Please design the cover of a fog chamber. It has to seal against mist, come off by hand, and carry the outlet duct.

Datum: the chamber's middle, x towards the front. The rim is a flat flange whose outer edge measures 388 × 258 and whose opening is 348 × 218. On it lies a sponge gasket, held at 2 mm by spacers. M4 thumb screws go into the rim at (±95, ±120) and (±185, ±65).

The duct's socket stands at x 97. Its spigot, 122 in diameter, reaches down through the cover; its flange, 156 across, seals on top with a second gasket and is held at six M4 points on a 141 circle. No leak path may pass that gasket. The duct weighs 1.5 kg and is turned by hand. Wet disinfectant mist inside. 400 a year.

Eight screws have to press a soft gasket evenly, and a tall duct stands on one end, so the lid is 2 mm thick where thinner sheet would bow more between screws. It is 316 stainless for the mist, laser-cut and left flat: the rim below is flat. Folded edges would bow less between screws, but it is the sponge's own push that bows the plate there, so the sponge follows it and stays in touch.

The outline follows the rim, 388 × 258, with 3 mm corners. One hole of 122.6 takes the 122 spigot with 0.3 mm all round, and 36 mm of plate remains between it and the front edge. Eight 4.5 holes let the thumb screws through.

There are no screw holes for the socket. Its six M4 studs are welded onto the top face, so nothing pierces the plate under the second gasket. Passivation follows the welding.

CAD program (build123d, mm):

```python
"""Chamber lid. x runs from the cabinet's rear wall and z from the floor: the chamber's middle lies at x 275, y 0, and the lid's underside at z 766.
The socket's six studs are welded on later, and aren't drawn."""

from build123d import *

SKIN = 1
BEARER = 2
CLEAR = {3: 3.4, 4: 4.5, 5: 5.5, 6: 6.6, 8: 9}  # clearance holes
GASKET_GAP = 2
PIPE_X = 372
SOCKET_SPIGOT = 122
TUB_X0 = 100
TUB_X1 = 450
TUB_HALF = 110
TUB_TOP = 764
TUB_LIP = 20
TUB_CORNER = 3
TUB_IN = TUB_HALF - SKIN
TUB_MID = (TUB_X0 + TUB_X1) / 2
TUB_RIM = (TUB_X1 - TUB_X0 + 2 * (TUB_LIP - SKIN), 2 * (TUB_IN + TUB_LIP))
TUB_LID_Z = TUB_TOP + GASKET_GAP
SIDE_LID_SCREWS = [(TUB_MID + k * 95, s * (TUB_HALF + 10), TUB_TOP) for s in (-1, 1) for k in (-1, 1)]
END_LID_SCREWS = [(x, y, TUB_TOP) for x in (TUB_X0 - 10, TUB_X1 + 10) for y in (-65, 65)]
LID_SCREWS = SIDE_LID_SCREWS + END_LID_SCREWS
UP = (0, 0, 1)
FORE = (1, 0, 0)
RIGHT = (0, -1, 0)


def at(point, way=UP, out=0, across=None):
    """The place at point, moved out along way, with its z along way and its x along across."""
    return Location(Plane(Vector(point) + Vector(way) * out, across or (RIGHT if abs(way[0]) > 0.99 else FORE), way))


def holes(points, d, way, depth=12):
    with Locations(*[at(p, way) for p in points]):
        Cylinder(d / 2, depth, mode=Mode.SUBTRACT)


with BuildPart() as lid:
    with BuildSketch(Plane.XY.offset(TUB_LID_Z)):
        with Locations((TUB_MID, 0)):
            RectangleRounded(*TUB_RIM, TUB_CORNER)
    extrude(amount=BEARER)
    holes([(PIPE_X, 0, TUB_LID_Z)], SOCKET_SPIGOT + 0.6, UP)
    holes(LID_SCREWS, CLEAR[4], UP)

result = lid.part
```
